A robot's shoulder yoke has a round well, 85 mm across, through which screws and a cable are reached. Once those are in, the well needs a lid. Two per robot, 60 a year.

Origin where the shoulder's axes meet; x backward, y sideways, z up. The well is centred on x = y = 0 and opens in a flat shelf at z = -74. Behind x = 38 the yoke rises from the shelf in a slope to x = 67, z = -54, with a 16 mm radius at its foot. M3 threads stand at x = 0, y = ±39.5, in two bosses 12 mm across, which are level with the shelf and reach into the well as far as y = ±35. The yoke is round in front and 92 mm wide at the well, and widens to 104 mm at x = 67.

Above the lid lies a tube 92 mm across, along y through the origin. As the arm swings inward, this tube tilts 10 degrees toward the lid and must not touch it. No load but knocks; dust should stay out.

The lid has to follow a curved slope at its back and a tilting tube above. Printing in PA12 gives such a shape without tooling.

The front is round, 90 mm across, so it covers the well's edge. Toward the back it runs on straight and is cut to the yoke's slope with a gap of 0.4 mm along x. The slope rises at 35 degrees, so that is 0.23 mm square to its surface. The 3.4 mm screw holes let the lid sit another 0.2 mm forward, which makes it 0.34 mm and allows for the printer's tolerance of about 0.3 mm.

The top is at z = -55, 9 mm below the tube when the arm hangs straight. The edges are bevelled from 45 mm to 36 mm beside the centre. With the tube tilted by 10 degrees this leaves about 2 mm; a square edge at that height would leave less than 0.5.

Inside, a 68 mm hollow leaves a roof 2.5 mm thick and a rim 11 mm wide. The two M3 screws stand in this rim, their heads sunk, with 6 mm of nylon under them.

The model, in build123d:

```python
"""Yoke cap."""

import math
from types import SimpleNamespace
from typing import NamedTuple
from build123d import *

ADD = Mode.ADD
CUT = Mode.SUBTRACT
X, Y, Z = Vector(1, 0, 0), Vector(0, 1, 0), Vector(0, 0, 1)
WAYS = {"x": X, "y": Y, "z": Z}
VIEWS = {"x": Plane.YZ, "y": Plane.XZ, "z": Plane.XY}  # sketches across x are (y, z), across y (x, z), across z (x, y)
CAP, BUTTON, SUNK, TAPPING, WING = "ISO4762", "ISO7380", "ISO10642", "TAPPING", "wing screw"
CLEARANCE = {2.5: 2.9, 2.9: 3.4, 3: 3.4, 4: 4.5, 5: 5.5, 6: 6.6, 8: 9}
HEADS = {CAP: {2.5: (4.5, 2.5), 3: (5.5, 3), 4: (7, 4), 5: (8.5, 5), 6: (10, 6)}, BUTTON: {3: (5.7, 1.65), 4: (7.6, 2.2), 8: (14, 4.4)},
         SUNK: {3: (6.72, 1.86), 4: (8.96, 2.48), 5: (11.2, 3.1)}, TAPPING: {2.9: (5.5, 2.4)}, WING: {5: (16, 20)}}
SEAT_DOWEL_ANGLE = 165


class Bolts(NamedTuple):
    """Screws of one size: what they pass through is `grip` thick, and their heads look toward `out`."""
    kind: str
    m: float
    length: float
    grip: float
    out: Vector
    seats: list


def bolts(kind, m, length, grip, way, level, spots):
    axis = way[1]
    seats = [VIEWS[axis].from_local_coords(spot) + WAYS[axis] * level for spot in spots]
    return Bolts(kind, m, length, grip, WAYS[axis] * (1 if way[0] == "+" else -1), seats)


def polar(radius, angle, centre=(0, 0)):
    return centre[0] + radius * math.cos(math.radians(angle)), centre[1] + radius * math.sin(math.radians(angle))


def circle_of(d, count, centre=(0, 0), start=None):
    return [polar(d / 2, (180 / count if start is None else start) + 360 * k / count, centre) for k in range(count)]


def symmetric(half):
    """A whole outline from its half at positive u."""
    return half + [(-p[0], *p[1:]) for p in reversed(half)]


ROLLER_WIDTH = 8
RING_THICK = 3
BELL_PLATE = 2.5
BOARD_THICK = 1.6
RING_SPIGOT = 1
RING_GAP = 0.1
SEAT_LIP = 0.8
CAP_DEPTH = 7.4
GEAR_BOSS = 3
GEAR_EFFICIENCY = 0.85
BRAKE_LENGTH, SOLENOID = 5, (9, 10, 6)
BRAKE_BOLT = (6, 10, 5)
PLUG_PITCH = 3


def drive_size(like=None, **sizes):
    """A size that is `like` another shares its groups of parts, except those named in `own`."""
    given = {**(like.given if like else {}), **sizes}
    d = SimpleNamespace(given=given, **given)
    d.source = {group: like.source[group] if like and group not in d.own else d for group in ("seal", "output", "gear", "motor", "back", "tube")}
    d.z_heads = -0.5 - d.mount_m
    d.z_roller = d.z_heads - RING_THICK
    d.z_gear = d.z_roller - d.rollers * ROLLER_WIDTH
    d.z_output = d.z_gear - 1.5
    d.z_tube = d.z_output + 4
    d.z_web = d.z_gear - d.gear_length
    d.z_mesh = (d.z_output + d.z_web) / 2
    d.z_stator = d.z_web - SEAT_LIP - 4
    d.z_bell = d.z_stator - d.stator_length - 1
    d.z_brake = d.z_bell - BELL_PLATE
    d.z_encoder = d.z_brake - BRAKE_LENGTH - 0.5
    d.z_board = d.z_encoder - 3.5
    d.z_cap = d.z_board - BOARD_THICK
    d.z_end = d.z_cap - CAP_DEPTH
    d.sleeve, d.seal, d.stud_circle = d.roller_bore + 5, d.roller_bore + 12, d.gear - 9
    d.board, d.room = d.stator - 1, d.stator - 4
    d.lead_x, d.solenoid_y = (d.lead + 2 - d.room) / 2, -(d.star + 2 + SOLENOID[1]) / 2 - d.bolted * BRAKE_BOLT[1]
    d.brake_lead_y = d.solenoid_y - 3
    sun, planet, fixed, step, output = d.teeth
    d.ratio = round((1 + fixed / sun) / (1 - fixed * step / (planet * output)), 1)
    d.rated = math.floor(d.motor_nm[0] * d.ratio * GEAR_EFFICIENCY)
    d.plug_wide, d.ribs, d.ears = PLUG_PITCH * d.plug_columns + 3.6, circle_of(d.stator + 5, 3, start=0), circle_of(d.stator + 3, 2)
    d.z_flange, d.dowel_spot = d.z_roller + RING_SPIGOT - RING_GAP, polar(d.mount_circle / 2, SEAT_DOWEL_ANGLE)
    d.bell_bolts = bolts(CAP, 2.5, 20, d.z_bell - d.z_cap, "-z", d.z_cap, d.ribs[:1])
    d.cap_bolts = bolts(CAP, 2.5, 20, d.z_bell - d.z_cap + 2.5, "-z", d.z_cap - 2.5, d.ribs[1:])
    d.board_bolts = bolts(CAP, 2.5, 6, BOARD_THICK, "-z", d.z_cap, d.ears)
    d.ring_bolts = bolts(CAP, 2.5, 6, RING_THICK - RING_SPIGOT, "+z", d.z_heads, circle_of(d.mount_circle, 2, start=0))
    d.gear_bolts = bolts(CAP, d.gear_m, 6, 2.3, "+z", d.z_output + GEAR_BOSS + 2.5, circle_of(d.gear_circle, d.out_count, start=0)[1:])
    return d


MEDIUM = drive_size(name="M", flange=92, body=78, seat=17, mount_circle=85, mount_count=8, mount_m=3, mount_screw=20, dowelled=True,
                    pilot=35, out_circle=50, out_count=8, out_m=5, roller_bore=60, roller=76, rollers=1, tilt_nm=400,
                    gear=68, gear_room=72, gear_length=20, module=0.8, teeth=(26, 26, 78, 25, 78), planets=4, gear_circle=46, gear_m=4, boss=7, relief=10.5, peg_play=0.09,
                    stator=68, stator_bore=44, stator_length=22, motor_nm=(1.25, 3.8), peak=200, lead=5, plug_x=20, plug="Drive plug", plug_columns=5,
                    star=36, spoke=(4, 1.6), bolted=False, brake_nm=2, lands=(), grams=dict(roller=94, ring=155, output=72, sun=12, stator=200, rotor=65, star=10))
SHOULDER_MITRE = SimpleNamespace(r=46, wall=3, back=50, out=68, floor=5, sink=0, flat=28.5, groove=32, screws=(28, 32.5), drive=MEDIUM)
YOKE_DROP = 104
YOKE_FRONT = SHOULDER_MITRE.back + MEDIUM.seat
YOKE_BACK = 148
YOKE_SHELF = -74
YOKE_SIDE = [(YOKE_FRONT, 60), (YOKE_FRONT, -54, 10), (38, YOKE_SHELF, 16), (-50, YOKE_SHELF), (-50, -YOKE_DROP), (76, -YOKE_DROP), (YOKE_BACK, -40), (YOKE_BACK, 60)]
YOKE_CAP_BOLTS = bolts(CAP, 3, 12, 6, "+z", YOKE_SHELF + 6, [(0, -39.5), (0, 39.5)])


def disc(d, centre=(0, 0)):
    return Face(Wire.make_circle(d / 2, Plane((*centre, 0))))


def chain(arcs):
    """A face bounded by (start, middle, end) arcs or single points, joined by straight lines."""
    edges = []
    for this, after in zip(arcs, arcs[1:] + arcs[:1]):
        if len(this) == 3:
            edges.append(Edge.make_three_point_arc(*this))
        if (after[0] - this[-1]).length > 1e-6:
            edges.append(Edge.make_line(this[-1], after[0]))
    face = Face(Wire(edges))
    return face if face.normal_at().Z > 0 else -face


def outline(points):
    """A polygon through (u, v), or (u, v, r) where the corner is rounded."""
    arcs = []
    for before, point, after in zip(points[-1:] + points[:-1], points, points[1:] + points[:1]):
        p = Vector(point[:2])
        if len(point) == 2:
            arcs.append([p])
            continue
        a, b, r = (Vector(before[:2]) - p).normalized(), (Vector(after[:2]) - p).normalized(), point[2]
        half = math.acos(a.dot(b)) / 2
        arcs.append([p + a * r / math.tan(half), p + (a + b).normalized() * (r / math.sin(half) - r), p + b * r / math.tan(half)])
    return chain(arcs)


def laid(axis, face, level):
    return Pos(WAYS[axis] * level) * (VIEWS[axis] * face)


def slab(axis, sketch, start, end, mode=ADD):
    """Extrudes a sketch, or several, along an axis."""
    faces = [face for item in (sketch if isinstance(sketch, list) else [sketch]) for face in item.faces()]
    extrude([laid(axis, face, min(start, end)) for face in faces], abs(end - start), dir=WAYS[axis], mode=mode)


def chamfered(profile):
    """The corners of a section of (diameter, z); (diameter, z, c) is a corner with a chamfer."""
    points, plain = [], [Vector(p[0] / 2, 0, p[1]) for p in profile]
    for before, p, after, given in zip(plain[-1:] + plain[:-1], plain, plain[1:] + plain[:1], profile):
        points += [p + (q - p).normalized() * given[2] for q in (before, after)] if len(given) == 3 else [p]
    return points


def turned(profile, plane=Plane.XY, mode=ADD):
    revolve(plane * Face(Wire.make_polygon(chamfered(profile))), Axis(plane.origin, plane.z_dir), mode=mode)


def pegs(seats, out, d, start, end, mode=CUT):
    """Round holes or bosses at the seats, from start to end along out."""
    add([Solid.make_cylinder(d / 2, end - start, Plane(seat + out * start, z_dir=out)) for seat in seats], mode=mode)


def drilled(screws, sink=0):
    """Clearance holes, with countersinks for sunk heads, or counterbores `sink` deep."""
    head, high = HEADS[screws.kind][screws.m]
    pegs(screws.seats, screws.out, CLEARANCE[screws.m], -screws.grip, 0)
    if screws.kind == SUNK:
        add([Solid.make_cone(head / 2, screws.m / 2, high, Plane(seat, z_dir=-screws.out)) for seat in screws.seats], mode=CUT)
    if sink:
        pegs(screws.seats, screws.out, head + 1.2, 0, sink)


with BuildPart() as part:
    turned([(0, YOKE_SHELF), (90, YOKE_SHELF), (90, YOKE_SHELF + 11), (72, YOKE_SHELF + 19), (0, YOKE_SHELF + 19)])
    slab("x", outline(symmetric([(45, YOKE_SHELF), (45, YOKE_SHELF + 11), (36, YOKE_SHELF + 19)])), 0, 62)
    slab("z", disc(68), YOKE_SHELF, YOKE_SHELF + 16.5, CUT)
    slab("y", Pos(-0.4, 0) * outline(YOKE_SIDE), -50, 50, CUT)
    drilled(YOKE_CAP_BOLTS, 15)

result = part.part
```
